Three servo motors drive three coaxial gears in a robot's greased gear case. This part closes the case and carries the motors.

Datum: the gears' common axis, on the motors' mounting face; x left, y up, z into the case, in mm.

- Motors at (69.5, 80.0), (68.7, -51.8) and (-64, 0): 130 square flange, 110 pilot 5 long, four M8 on a 145 circle, 8 kg and 13.5 N m peak each. Their pinions, up to 80 across, pass through.
- The nearest gear teeth start at z = 22.
- A 22 × 6 ball bearing on the axis supports the inner shaft's end.
- Case: open toward the plate inside the outline (-98, -54), (-60, -83), (107, -86), (107, 115), (66, 150), (-55, 152), (-63, 74) and (-98, 53), and within 44 of (69.5, 80.0); M6 threads at (-78, -81), (7, -92), (115, 14), (66, 159), (0, 162), (-60, 159), (-69, 110) and (-88, 71); 6 mm pins at (45, -94) and (32, 162), standing out 6.
- Room: x ±150, y -140 to 190.
- Gear centres within 0.05.
- 1,200 a year.

The plate sets three gear centre distances at once, so the pilots, bearing seat and pin holes matter more than its outline. I laser-cut the outline from 6061-T6 plate, which is light to carry on a moving arm, then face both sides and bore it on the mill.

With teeth starting at 22 mm, a thickness of 18 mm leaves 4 mm free. Each motor gets a 110 mm recess 6 mm deep, and an 84 mm hole beyond it that lets the largest pinion through. The bearing seat is blind, so it needs no seal of its own.

The motor flanges stand only about 2 mm apart, and the screw at (115, 14) lies under two of them. So the M6 heads are sunk in 7 mm counterbores. The motors' M8 threads run right through. Five of the twelve come out in the grease, so the motors' screws are set in thread lock, which seals them. Liquid gasket seals the joints with the case and the motors.

One pin fits a round hole and locates the plate. The other fits a slot and only stops it turning, 256 mm away.

The part in CadQuery (millimetres):

```python
"""Motor plate."""

import math
import cadquery as cq

LEAD_IN = 0.5
EDGE_BREAK = 0.5  # on the cut edges that a hand meets
SLOT_PLAY = 1  # either way, along the slot that takes a clocking dowel


def polar(r, angle, x=0, y=0):
    return x + r * math.cos(math.radians(angle)), y + r * math.sin(math.radians(angle))


MOTOR_PILOT_D, MOTOR_PILOT_L = 110, 5
MOTOR_BOLT_CIRCLE, MOTOR_BOLT_D = 145, 8
CASE_TOP = 172
MOTOR_PLATE = [(-130, -66), (-112, -66), (-68, -100), (9, -100), (9, -118), (136, -118), (136, 147), (80, 147), (76, CASE_TOP), (-72, CASE_TOP), (-80, 86), (-112, 66), (-130, 66)]
MOTOR_PLATE_T = 18
SPUR_MODULE = 2

# a wrist motor's spur stage: teeth of pinion and wheel, and where the motor stands round the forearm's axis
STAGES = {"roll": (38, 68, 49), "bend": (26, 60, -37), "twist": (26, 38, 180)}
CENTRES = [polar(SPUR_MODULE * (pinion + wheel) / 2, angle) for pinion, wheel, angle in STAGES.values()]
WRIST_MOTOR_BOLTS = [polar(MOTOR_BOLT_CIRCLE / 2, 45 + 90 * k, *centre) for centre in CENTRES for k in range(4)]
PINION_HOLE_D = SPUR_MODULE * (STAGES["roll"][0] + 4)

MOTOR_PLATE_BOLTS = [(-78, -81), (7, -92), (115, 14), (66, 159), (0, 162), (-60, 159), (-69, 110), (-88, 71)]
BOLT_CLEARANCE, BOLT_HEAD_BORE, BOLT_GRIP = 6.6, 11, 11
MOTOR_PLATE_DOWELS, MOTOR_PLATE_DOWEL_SEAT = [(45, -94), (32, 162)], (6.03, 9)  # the first locates the plate in a hole, the second clocks it in a slot
BEARING_D, BEARING_W = 22, 6  # 6900

# outline, with its rims broken
plate = (
    cq.Workplane("XY")
    .polyline(MOTOR_PLATE)
    .close()
    .extrude(MOTOR_PLATE_T)
    .edges("|Z")
    .fillet(7)
    .faces("|Z")
    .edges()
    .chamfer(EDGE_BREAK)
)

# motor pilots, with a lead-in, and pinion holes
plate = (
    plate.pushPoints(CENTRES)
    .circle(MOTOR_PILOT_D / 2)
    .cutBlind(MOTOR_PILOT_L + 1)
    .faces("<Z")
    .edges(cq.selectors.RadiusNthSelector(-1))
    .chamfer(LEAD_IN)
    .pushPoints(CENTRES)
    .circle(PINION_HOLE_D / 2)
    .cutBlind(MOTOR_PLATE_T)
)

# tapped holes for the motors, and counterbored holes for the plate's own screws
plate = (
    plate.pushPoints(WRIST_MOTOR_BOLTS)
    .circle(MOTOR_BOLT_D / 2)
    .cutBlind(MOTOR_PLATE_T)
    .pushPoints(MOTOR_PLATE_BOLTS)
    .circle(BOLT_CLEARANCE / 2)
    .cutBlind(MOTOR_PLATE_T)
    .pushPoints(MOTOR_PLATE_BOLTS)
    .circle(BOLT_HEAD_BORE / 2)
    .cutBlind(MOTOR_PLATE_T - BOLT_GRIP)
)

# reamed dowel hole
dowel, clock = MOTOR_PLATE_DOWELS
dowel_d, dowel_depth = MOTOR_PLATE_DOWEL_SEAT
drill = round(dowel_d - 0.3, 1)
deep = dowel_depth + 0.6
tip = drill / 2 / math.tan(math.radians(70))
dowel_hole = (
    cq.Workplane("XZ", origin=(*dowel, MOTOR_PLATE_T))
    .polyline([(0, 1.5), (dowel_d / 2, 1.5), (dowel_d / 2, -deep), (drill / 2, -deep), (0, -deep - tip)])
    .close()
    .revolve(360, (0, 0, 0), (0, 1, 0))
)
plate = plate.cut(dowel_hole)

# slot that points at the dowel round which it clocks the plate
slot_angle = math.degrees(math.atan2(dowel[1] - clock[1], dowel[0] - clock[0]))
slot = (
    cq.Workplane("XY", origin=(*clock, MOTOR_PLATE_T - dowel_depth))
    .slot2D(2 * SLOT_PLAY + dowel_d, dowel_d, slot_angle)
    .extrude(dowel_depth + 1)
)
plate = plate.cut(slot)

# bearing's seat, with a floor that clears the inner ring
seat = cq.Workplane("XY", origin=(0, 0, MOTOR_PLATE_T - BEARING_W)).circle(BEARING_D / 2).extrude(BEARING_W)
floor = cq.Workplane("XY", origin=(0, 0, MOTOR_PLATE_T - BEARING_W - 1)).circle((BEARING_D - 4) / 2).extrude(2)
plate = (
    plate.cut(seat.union(floor))
    .faces(">Z")
    .edges(cq.selectors.NearestToPointSelector((0, 0, MOTOR_PLATE_T)))
    .chamfer(LEAD_IN)
)

result = plate
```
